The frame carries a transfer switch's operator and closes the left end of its pole stack. Datum: shaft axis at the stack's face; u up, v toward the door, w right; mm.

- Cabinet back at v −53; M6 studs at u −46 and 42, w −88.
- Bearing boss, spigot 22, welded on the axis.
- M5 ties at u, v: −72, −12; 42, 26; 97, −22; −120, −14.
- Solenoid on a seat at u 63, axis v 0, w −46, plunger 32. M4 screws at v, w: 24, −19; −24, −73. It presses down with 790 N; of the 1.2 air gap left at dead centre, tolerances, play and the shaft's spring take 0.9, so the seat may sink by 0.3.
- A welded angle stay links seat and stack face.
- Stop plate, 6 thick, top at u −46; 12 wide tabs at w −59 and v 34; 700 N.
- M3 fuse screws: −102, 35; −122, 35; −23, 98; −23, 118.
- M4 switch screws: −56.2, −0.9; −56.2, 12.1; −0.9, 56.2; 12.1, 56.2.
- M4 clip stud: 32, 67.
- 3,000 a year.

Everything hangs on the shaft's position, so base, upright and solenoid seat come from one blank of 3 mm S355, laser-cut and folded twice. No large die is needed at 3,000 a year.

Upright and seat both fold up from the base and do not touch each other. Alone, the 91.5 mm wide seat would be a cantilever: 790 N at 50 mm from the base sinks it by FL³/3EI = 0.8 mm, over twice the 0.3 mm that the air gap can spare. The stay therefore ties it to the upright; how far the stayed seat still sinks is yet to be measured against that 0.3 mm. A 33.5 mm hole in the seat passes the plunger.

The upright spreads to all four ties and backs the poles. An ear reaching v 127 carries the upper fuse block.

The stop plate's slots are 18 mm long for 12 mm tabs, because the plate must enter one slot before it slides sideways into the other. Fuse and switch screws are tapped straight into the sheet.

The part in CadQuery (millimetres):

```python
"""Frame. Base, side plate and the solenoid's shelf, folded from one blank."""

from math import cos, radians, sin
import cadquery as cq

CLEAR = {3: 3.4, 4: 4.5, 5: 5.5, 6: 6.6}  # clearance holes by thread
CLIP_STUD = 4
CLINCH_NUTS = {4: (5.4, 7.9, 2), 6: (8.7, 11, 4)}  # by thread: hole, body, height
FRAME_T, FRAME_BEND, BASE_V = 3, 4.5, -50
FRAME_FOLD = FRAME_T + FRAME_BEND
FOOT_V = BASE_V - FRAME_T
PLAY = 0.1
TIES = [(-72, -12), (42, 26), (97, -22), (-120, -14)]
MAIN_BOSS = (26, 22, 17)
SOLENOID_W = -46
STOP_PLATE_U = -46
STOP_PLATE_T = 6
STOP_LEG, STOP_ARM, STOP_TAB = (-78, -40), (24, 44), (12, 2.5)  # w of the leg's edges; v of the arm's; wide and long
PLUNGER_D = 32
SHELF_U = 63  # the face that the solenoid stands on
YOKE_SPAN = 70
RETAINER_SCREWS, RETAINER_THREAD = [(24, 27), (-24, -27)], 4  # v, w from the solenoid's axis
SHELF_HOLE = PLUNGER_D + 1.5
BASE_U, BASE_W = -58, -99  # lower and left edge of the frame's base
SIDE_PLATE = [(-135, 22), (-135, -18), (-100, FOOT_V + 3 * FRAME_T), (96, FOOT_V + 3 * FRAME_T), (108, -28), (108, 8), (84, 32), (75, 84), (8, 84)]
FRAME_FRONT = [(-8, 127), (-38, 127), (-50, 48), (-130, 44)]
FRAME_STUDS = [(u, -88) for u in (-46, 42)]  # u, w
STUD_HOLE = 7
FRAME_CORNER = 5
CAM_R = 22
MICRO_H = 15.9  # body height
MICRO_HINGE = -11.5  # lever's hinge along the body, from its middle
MICRO_TILT = 6.89  # lever's slope when free
MICRO_LEVER = 25  # lever's length from its hinge to its tip or to the roller's axis
MICRO_ROLLER = 4.8  # roller's diameter, 0 for a plain lever
MICRO_PIVOT = (MICRO_HINGE, MICRO_H / 2 + 0.25)
MOUNT_SLOTS = [(12, -17), (25, -17)]
MOUNT_THREAD = 4
MICRO_STATIONS = (180, 90)  # the first pair is pressed on utility, the second on generator
FUSE_PITCH = 20
FUSE_SCREW = 3
FUSE_BLOCK_AT = [(-112, 35, 90), (-23, 108, 0)]  # utility and generator: u, v, and the way to the line end
FRAME_CLIP = (32, 67)


def polar(radius, angle, aside=0):
    """The point at radius along a ray, and aside to its left."""
    c, s = cos(radians(angle)), sin(radians(angle))
    return radius * c - aside * s, radius * s + aside * c


def micro_point(station, x, y):
    """A point of a cam switch whose free roller touches the cam's low track at this angle."""
    dx, dy = polar(MICRO_LEVER, MICRO_TILT, 1.2 + MICRO_ROLLER / 2)
    roller = cq.Plane(
        origin=(*polar(CAM_R + MICRO_ROLLER / 2, station), 0),
        xDir=(*polar(1, station - 90), 0),
        normal=(0, 0, -1),
    )
    return roller.toWorldCoords((x - MICRO_PIVOT[0] - dx, y - MICRO_PIVOT[1] - dy)).toTuple()[:2]


MOUNT_SCREWS = [micro_point(station, *slot) for station in MICRO_STATIONS for slot in MOUNT_SLOTS]
FUSE_SCREWS = [
    (u + x, v + y)
    for u, v, turn in FUSE_BLOCK_AT
    for x, y in (polar(0, turn, side * FUSE_PITCH / 2) for side in (1, -1))
]

points = SIDE_PLATE + FRAME_FRONT
blank = cq.Sketch().polygon([*points, points[0]]).vertices().fillet(FRAME_CORNER)
side_plate = cq.Workplane("XY", origin=(0, 0, -FRAME_T)).placeSketch(blank).extrude(FRAME_T)

root, top = FOOT_V + 3 * FRAME_T, SHELF_U - FRAME_FOLD
foot = (
    cq.Workplane("YZ", origin=(BASE_U, 0, 0))
    .moveTo(root, 0)
    .lineTo(FOOT_V + FRAME_FOLD, 0)
    .tangentArcPoint((-FRAME_FOLD, -FRAME_FOLD))
    .lineTo(FOOT_V, BASE_W)
    .lineTo(BASE_V, BASE_W)
    .lineTo(BASE_V, -FRAME_FOLD)
    .tangentArcPoint((FRAME_BEND, FRAME_BEND))
    .lineTo(root, -FRAME_T)
    .close()
    .extrude(top - BASE_U)
)

shelf = (
    cq.Workplane("XY", origin=(0, 0, BASE_W))
    .moveTo(SHELF_U - 3 * FRAME_T, FOOT_V)
    .lineTo(top, FOOT_V)
    .tangentArcPoint((FRAME_FOLD, FRAME_FOLD))
    .lineTo(SHELF_U, YOKE_SPAN / 2)
    .lineTo(SHELF_U - FRAME_T, YOKE_SPAN / 2)
    .lineTo(SHELF_U - FRAME_T, BASE_V + FRAME_BEND)
    .tangentArcPoint((-FRAME_BEND, -FRAME_BEND))
    .lineTo(SHELF_U - 3 * FRAME_T, BASE_V)
    .close()
    .extrude(-BASE_W - FRAME_FOLD)
)

frame = side_plate.union(foot).union(shelf)
plate = STOP_PLATE_U - STOP_PLATE_T / 2
slot = (STOP_PLATE_T + 2 * PLAY, STOP_TAB[0] + 2 * FRAME_T)  # slots for the stop plate's tabs

# side plate
frame = (
    frame.copyWorkplane(cq.Workplane("XY"))
    .pushPoints([(0, 0)]).circle(MAIN_BOSS[1] / 2 + PLAY).cutBlind(-FRAME_T)
    .pushPoints(TIES).circle(CLEAR[5] / 2).cutBlind(-FRAME_T)
    .pushPoints([FRAME_CLIP]).circle(CLIP_STUD / 2).cutBlind(-FRAME_T)
    .pushPoints(FUSE_SCREWS).circle(FUSE_SCREW / 2).cutBlind(-FRAME_T)
    .pushPoints(MOUNT_SCREWS).circle(MOUNT_THREAD / 2).cutBlind(-FRAME_T)
    .pushPoints([(plate, sum(STOP_ARM) / 2)]).rect(*slot).cutBlind(-FRAME_T)
)

# base
frame = (
    frame.copyWorkplane(cq.Workplane("XZ", origin=(0, BASE_V, 0)))
    .pushPoints(FRAME_STUDS).circle(STUD_HOLE / 2).cutBlind(FRAME_T)
    .pushPoints([(plate, sum(STOP_LEG) / 2)]).rect(*slot).cutBlind(FRAME_T)
)

# solenoid's shelf
frame = (
    frame.copyWorkplane(cq.Workplane("YZ", origin=(SHELF_U, 0, SOLENOID_W)))
    .pushPoints([(0, 0)]).circle(SHELF_HOLE / 2).cutBlind(-FRAME_T)
    .pushPoints(RETAINER_SCREWS).circle(CLINCH_NUTS[RETAINER_THREAD][0] / 2).cutBlind(-FRAME_T)
)

result = frame
```
